The gripping head of a robot tool slides onto a fixed stem and must return to the same place after service. This part lies between the head's top plate and its vacuum generator, and locks the head to the stem.

Heights are from the plate's underside; angles are about the stem's axis:
- Stem: 23.94 mm outside, ending 18 mm down, with radial M5 threads 9 mm down at 0° and −90°.
- Generator: a 23.94 mm pilot rises 3 mm from its top face, which is 68 mm across.
- Four M4 screws pass from the plate into the generator, on a 50 mm circle at 45° and every 90° from there.
- A 4 mm dowel at 90° on the same circle aligns all three; it is held in this part.
- Screw heads must not stand out.
- Load: 15 N m of bending and 100 N along the stem.
- 120 a year.

Everything here is round about one axis, so the collar is turned from 6061-T6 bar, then drilled and anodised. Its 24 mm bore fits both the stem and the generator's pilot and so lines them up. At 24 mm long it holds 18 mm of stem and 3 mm of pilot, with 3 mm left between them so that they never meet.

Two M5 screws a quarter turn apart pull the collar against one side of the stem. That takes up the 0.06 mm of play the same way each time; opposed screws would leave it floating. Their heads sit in countersinks, 0.5 mm below the surface.

The outside is 64 mm, inside the generator's 68, and leaves 4.7 mm of wall beyond the 4.5 mm screw holes. The dowel's hole is 0.02 mm under size, so the pin stays in the collar when the head is taken apart. Both ends of the bore have 0.5 mm lead-ins.

CAD program (CadQuery, mm):

```python
"""Collar."""

import cadquery as cq

CLEAR = {3: 3.4, 4: 4.5, 5: 5.5, 6: 6.6, 8: 9, 12: 13.5}
TIGHT = 0.02  # interference of a press fit
LEAD_IN = 0.5
STEM_SPIGOT = (24, 24)
CROSS_SCREW_Z = -9
TOOL_DOWEL = 4
COLLAR_D, COLLAR_LENGTH, COLLAR_CIRCLE = 64, 24, 50


def countersunk(body, place, size, depth, sunk=0.0):
    """For an ISO 10642 head, which lies sunk below the face."""
    return body.copyWorkplane(place).cskHole(CLEAR[size], 2.24 * size + 2 * sunk, 90, depth)


collar = (
    cq.Workplane("XY")
    .circle(COLLAR_D / 2)
    .circle(STEM_SPIGOT[0] / 2)
    .extrude(-COLLAR_LENGTH)
    .faces("|Z")
    .edges()
    .chamfer(LEAD_IN)
    .polarArray(COLLAR_CIRCLE / 2, 45, 360, 4)
    .hole(CLEAR[4])
    .pushPoints([(0, COLLAR_CIRCLE / 2)])
    .hole(TOOL_DOWEL - TIGHT)
)

# Two places, a quarter turn apart, below the collar's top.
cross_screws = (
    cq.Workplane("XZ", origin=(0, -COLLAR_D / 2, CROSS_SCREW_Z)),
    cq.Workplane("YZ", origin=(COLLAR_D / 2, 0, CROSS_SCREW_Z)),
)
for place in cross_screws:
    collar = countersunk(collar, place, 5, (COLLAR_D - STEM_SPIGOT[0]) / 2 + 1, 0.5)

result = collar
```
